In a tobacco press, a bar 7.28 mm high slides back and forth in an open-topped guide. This piece closes the guide, frames the filling opening and ties back the right end of the chamber's front wall, which the tobacco pushes forward with about 75 N.

Positions from the middle of the chamber's axis, x right and y back, in mm:
- Opening to leave free: x ±36.5, y 4 to 13.8.
- M3 threaded posts, all at one height: (±15, 36.7) and (33.5, −7.4).
- Studs, 4 across: x 42.5 and 52, each at y −7.4 and 7.2. The front pair stands on the front wall.
- A cutter lies in the same plane in front of the opening. Its right end slants from (26.5, −11.2) to (36.3, 4).
- Headroom above the posts' level: 1.1, but over 4 above the three threaded posts.
- Parts that rise past the posts' level, to be cleared: the nozzle's seat, x −43 to −36.5, y ±5.4; two moving links, x ±28 to ±30, from y 26.9 back; a moving arm from the left, as far as x −33, from y 30.4 back; two housing bosses, 6.2 across, at (−42.8, 24) and (61.5, 17).

Tobacco touches it. 50,000 are needed a year.

One flat stamping can do all three jobs, because the posts and studs share a plane. I choose stainless 430, which needs no coating next to tobacco, and 1 mm thickness, which fits under the 1.1 mm headroom.

The plate lies behind the opening and runs back to the two rear screws. On the left a short finger frames the opening's end. On the right a strap runs forward past the cutter's slanted end, with 0.3 mm between them, and reaches the front wall. Its weakest section, across the rear stud holes, is 11.2 mm wide, so 75 N gives about 7 MPa.

The stud holes are 4.3 mm, so that the cover drops on without fitting. The price is that the wall can move up to 0.3 mm before the studs bear; until then the clamped screws hold it. Screw holes are 3.4 mm. All holes and the outline are cut in one stroke.

CAD program (CadQuery, mm):

```python
"""Guide cover.

The outline's x counts from the chamber's middle, but its y has the chamber's axis at -38.
z = 0 is the posts' level. The sliding bar is called the compactor here.
"""

from math import cos, radians, sin, sqrt
import cadquery as cq

MID = -11  # the chamber's middle, in the machine's x
MOUTH_REAR = -24.2
AXIS_Y = -38
AXIS_Z = 71
CHAMBER_L = 73
LEFT, RIGHT = MID - CHAMBER_L / 2, MID + CHAMBER_L / 2
FRAME_FRONT = -49.2
BEAM_Y = -45.4
CUTTER_EDGE = AXIS_Y + 4
COVER_T = 1
STUDS, STUD_D = [(x, y) for x in (31.5, 41) for y in (BEAM_Y, -30.8)], 4  # the cover's strap hooks on these
SHAFT_Y = 32
SHAFT_Z = 73
SWING = 90
CRANK_L = 12
CRANK_REST = -14
LINK_L = 27
COMPACTOR_BACK = 20.5


def toggle(angle):
    """The crank pin's y and z, and the compactor pin's y, at a crank angle."""
    y, z = SHAFT_Y - CRANK_L * cos(radians(angle)), SHAFT_Z + CRANK_L * sin(radians(angle))
    return y, z, y - sqrt(LINK_L**2 - (z - AXIS_Z) ** 2)


WRIST_Y = toggle(CRANK_REST)[2]
PACK_STROKE = toggle(CRANK_REST + SWING)[2] - WRIST_Y
OPEN_BACK, COVER_POST = AXIS_Y + COMPACTOR_BACK + PACK_STROKE, 6.4  # the withdrawn compactor's back
COVER_SCREWS = [(MID + x, OPEN_BACK + COVER_POST / 2 + 0.6) for x in (-15, 15)] + [(MID + 33.5, BEAM_Y)]
COVER = [(-39, -32.3, 0.5), (LEFT - MID - 0.2, -32.3, 0.5), (LEFT - MID - 0.2, MOUTH_REAR, 0.5),  # it frames the chamber's opening
         (RIGHT - MID + 0.2, MOUTH_REAR, 0.5), (RIGHT - MID + 0.2, CUTTER_EDGE, 1), (26.9, FRAME_FRONT, 1), (56.5, FRAME_FRONT, 2),
         (56.5, -26, 2), (43, -13, 2), (21, -13, 2), (21, 5, 3), (-21, 5, 3), (-21, -13, 2), (-39, -13, 1)]  # its strap ties the chamber's front wall back
COVER_HOLES = [(x - MID, y, 3.4) for x, y in COVER_SCREWS] + [(x - MID, y, STUD_D + 0.3) for x, y in STUDS]

part = cq.Workplane("XY").polyline([(x, y) for x, y, r in COVER]).close().extrude(COVER_T)
for x, y, r in COVER:
    part = part.edges("|Z").edges(cq.selectors.NearestToPointSelector((x, y, COVER_T / 2))).fillet(r)

for x, y, d in COVER_HOLES:
    part = part.cut(cq.Workplane("XY").moveTo(x, y).circle(d / 2).extrude(COVER_T))

result = part
```
